The side walls of a vending kiosk need an inner skin between the frame's posts and the outer shell. It is seen through a window, gets wiped down, and braces the posts. 400 a year, for left and right walls.

Measured back from the front post's front edge and up from the deck's top:
- Posts 30 mm wide start at 0, 232, 552 and 1020 mm and end 1085 mm up.
- The deck meets the wall from 0 to 552 mm and is joined to it there.
- Behind 552 mm, a vent in the shell reaches 12.5 mm up and must stay open. On the left wall its air duct stands against the shell and reaches 17 mm up.
- On the right wall a hinge pad, 30 mm deep and 60 mm high, sits on the front post, centred 863 mm up.
- The shell needs one tie to the skin in the middle bay between the posts, near 447 mm back and 195 mm up.
- Every millimetre of thickness narrows the cabinet inside.

This skin carries no weight of its own; it only has to keep the posts square and give a smooth face. Flat DC01 sheet of 0.91 mm, laser-cut, does that and takes little room. Welded to all four posts, it works as a shear panel. White paint, put on after welding, keeps it from rusting where it is wiped.

The blank is 1050 mm deep and ends at the posts' top. Its lower edge is stepped. In front it runs 30 mm below the deck's top, so the deck's edge can be welded to it. Behind 552 mm it stops 20 mm above the deck, 7.5 mm clear of the vent and 3 mm clear of the air duct.

A notch of 30.2 x 60.4 mm in the front edge lets the hinge pad sit directly on the post. Only the right wall needs it, but a flat blank with the notch fits both sides, so there is one part to cut and stock. An 8 mm hole takes the plug weld to the shell.

The model, in FreeCAD:

```python
"""Liner, drawn in its place in the cabinet: y runs back from the door's face and z up from the ground.
The front post's front edge is at y = 58, the deck's top at z = 545."""

import FreeCAD as App
import Part
from FreeCAD import Vector

LINER = 0.91
SHEET = 1.52
X = Vector(1, 0, 0)
TOP = 1710
CORNER = 80
FRONT = 58
DEPTH = 1110
BACK = DEPTH - SHEET
TUBE = 30
BULKHEAD = 610
SHOULDER_Z = TOP - CORNER
DECK = 545
HINGE_Z = (400, 1430)
HINGE_PAD = (2.4, TUBE, 60)
PAD_Z = [z - 22 for z in HINGE_Z]
LINER_PLUG = (505, 740)


def span(middle, size):
    return middle - size / 2, middle + size / 2


def block(x, y, z):
    return Part.makeBox(x[1] - x[0], y[1] - y[0], z[1] - z[0], Vector(x[0], y[0], z[0]))


def pad_notch(x, z):
    """Room for a hinge's pad in a sheet's front edge."""
    return block(x, (FRONT, FRONT + HINGE_PAD[1] + 0.2), span(z, HINGE_PAD[2] + 0.4))


part = block((0, LINER), (FRONT, BACK), (DECK + 20, SHOULDER_Z))
part = part.makeFillet(2, [e for e in part.Edges if e.BoundBox.XLength > LINER / 2 and e.Length < 1])
part = part.fuse(block((0, LINER), (FRONT, BULKHEAD), (DECK - TUBE, DECK + 30))).removeSplitter()
part = part.cut(pad_notch((0, LINER), PAD_Z[1]))
part = part.cut(Part.makeCylinder(8 / 2, LINER, Vector(0, *LINER_PLUG), X))  # for a plug weld to the shell

result = part.removeSplitter()
Part.show(result)
```
